- Closes the top of a camera gimbal's pan housing and holds the upper shaft bearing. One in each drone, 100 a year.
- Datum: housing's top face, z up.
- Housing: 52 mm outside, 40.06 mm bore. M3 threads at four places on a 46 mm circle; M2 threads at two places between them.
- Bearing: 26 mm outside, 5 mm wide, from z -3 to 2. A wave washer above it needs 1 mm and pushes with 40 N.
- Slip ring: 12.4 mm body hanging through the middle, flange on top, three M2 × 5 screws on an 18.4 mm circle through a 2 mm flange.
- A ring-shaped encoder board, 37 mm outside and 27 mm inside, is glued underneath.
- A mounting plate 2.3 mm thick lies on top; M3 × 14 screws pass plate and cap into the housing.
- Must keep both shaft bearings in line.

Alignment decides this part. The spigot that centres it and the bearing seat are turned in one chucking from 6061-T6, so they share an axis.

The spigot is 40 mm across and reaches 3.2 mm into the housing, 0.06 mm smaller than its bore. The seat is 26.02 mm and covers the bearing's full width, with the 1 mm for the wave washer above it. The ring left between seat and spigot gives the encoder board its gluing face.

The flange is 6 mm thick. Over the bearing this leaves a 3 mm floor, which matches the 3 mm of slip-ring screw left below its flange. A 12.8 mm hole passes the slip ring's body.

Four 3.4 mm holes let the long screws clamp plate, cap and housing together. Two M2 screws hold the cap before the plate goes on; their heads sink 2.5 mm, clear of the plate.

CAD program (OpenSCAD, mm):

```openscad
// Pan cap. z runs up from the centre of the gimbal's ball; the housing's top face, the brief's datum, lies at z = 101.

$fn = 96;
eps = 0.01;

CLEAR_2 = 2.4;
CLEAR_3 = 3.4;
HOUSING_D = 52;
HOUSING_TOP = 101;
HOUSING_PCD = 46;
CAP_BOTTOM = 97.8;
CAP_TOP = 107;
SLIP_PCD = 18.4;
CAP_SINK = [4.2, 2.5];  // diameter, depth

SPIGOT_R = 20;
SPIGOT_CHAMFER = 0.4;
RIM_CHAMFER = 0.3;
BORE_R = 13.01;
BORE_TOP = 104;
MOUTH_R = 6.4;


// Holes on a bolt circle, open at the top.
module holes(pcd, count, start, d, z0, z1) {
    for (k = [0 : count - 1])
        rotate([0, 0, start + 360 * k / count])
            translate([pcd / 2, 0, z0])
                cylinder(d = d, h = z1 - z0 + eps);
}


module lathe_section() {
    polygon([
        // The outside
        [SPIGOT_R - SPIGOT_CHAMFER, CAP_BOTTOM],
        [SPIGOT_R, CAP_BOTTOM + SPIGOT_CHAMFER],
        [SPIGOT_R, HOUSING_TOP],
        [HOUSING_D / 2 - RIM_CHAMFER, HOUSING_TOP],
        [HOUSING_D / 2, HOUSING_TOP + RIM_CHAMFER],
        [HOUSING_D / 2, CAP_TOP - RIM_CHAMFER],
        [HOUSING_D / 2 - RIM_CHAMFER, CAP_TOP],
        // The inside
        [MOUTH_R, CAP_TOP],
        [MOUTH_R, BORE_TOP],
        [BORE_R, BORE_TOP],
        [BORE_R, CAP_BOTTOM + SPIGOT_CHAMFER],
        [BORE_R + SPIGOT_CHAMFER, CAP_BOTTOM]
    ]);
}


module cap() {
    difference() {
        rotate_extrude() lathe_section();

        // Hanger screws
        holes(HOUSING_PCD, 4, 0, CLEAR_3, HOUSING_TOP - eps, CAP_TOP);
        // Cap screws, with their sinks
        holes(HOUSING_PCD, 2, 45, CLEAR_2, HOUSING_TOP - eps, CAP_TOP);
        holes(HOUSING_PCD, 2, 45, CAP_SINK[0], CAP_TOP - CAP_SINK[1], CAP_TOP);
        // Slip screws
        holes(SLIP_PCD, 3, 30, 2, HOUSING_TOP, CAP_TOP);
    }
}

cap();
```
